Design the output winding of a 50 Hz isolating transformer.

- Output: 230 V at 1.37 A, within 5%, with the copper at 115 °C; at most 253 V unloaded.
- The core gives 0.489 V a turn. The input winding adds 5.8 ohm, seen from the output.
- It is wound on an insulated former. From the coil's axis this reaches 31.0 mm to each side, 32.4 mm to the front and 31.4 mm to the rear, with 10.4 mm corners.
- Insulating cuffs stand 53.6 mm apart; the copper keeps 2 mm from each.
- At the sides, a wall stands 39 mm from the axis. A 0.2 mm wrap and some bulge must fit before it.
- Both ends leave at the top rear, where there is room to spare.
- Continuous duty; about 3.5 A/mm².
- Quantity: 10,000 a year.

230 V needs 470 turns before any drop. Taking 507 gives 248 V open, under the 253 V limit. With 0.71 mm enamelled copper (0.396 mm², 3.5 A/mm²) and a mean turn of 255 mm, the winding has 7.7 ohm at 115 °C. Under load, 248 - 1.37 x (7.7 + 5.8) = 229.5 V.

The length left between the 2 mm margins is 49.6 mm. It holds 64 turns of 0.762 mm over the enamel, so eight layers hold 512. An even number brings start and finish to the top.

Eight layers make 6.1 mm, and the build is set at 6.2 mm. It reaches 37.2 mm at the sides, which leaves 1.8 mm to the wall for wrap and bulge. At the rear the outline stands out 1.8 mm further, because the sleeved ends are anchored on the last layer there. The coil is machine wound in place, without taps.

The part in CadQuery (millimetres):

```python
"""Secondary winding."""

import cadquery as cq

BOBBIN_H = 57.8
FLANGE_T = 1.8
TUBE_X = 21.8
TUBE_Y = 22.2
TUBE_R = 1.2
CHAMBER = BOBBIN_H - 2 * FLANGE_T
PRIMARY = 6.5  # 8 layers of 63 turns, 0.805 over the enamel
EXTENSION = 2.4  # 4 layers of 87 turns, 0.576 over the enamel
SECONDARY = 6.2  # 8 layers of 64 turns, 0.762 over the enamel
BARRIER = 0.3
OUTER_MARGIN = 2
CUFFS_APART = CHAMBER - 2 * BARRIER
SECONDARY_H = CUFFS_APART - 2 * OUTER_MARGIN
BARRIER_AT = PRIMARY + EXTENSION
SECONDARY_AT = BARRIER_AT + BARRIER
TAP_ROOM = 1  # at the front, the input winding's two tap loops run up its first layer, flat between strips of aramid paper
LEAD_ROOM = 1.8  # at the rear, the secondary's sleeved ends are anchored on its last layer

start = SECONDARY_AT
build = SECONDARY
high = SECONDARY_H


def block(out, front, rear):
    """A rounded block that stands so far out from the tube, with extra room at the front and rear."""
    return (
        cq.Workplane("XY", origin=(0, (rear - front) / 2, 0))
        .box(2 * (TUBE_X + out), 2 * (TUBE_Y + out) + front + rear, high)
        .edges("|Z")
        .fillet(TUBE_R + out)
    )


layer = block(start + build, TAP_ROOM, LEAD_ROOM).cut(block(start, TAP_ROOM, 0))

result = layer
```
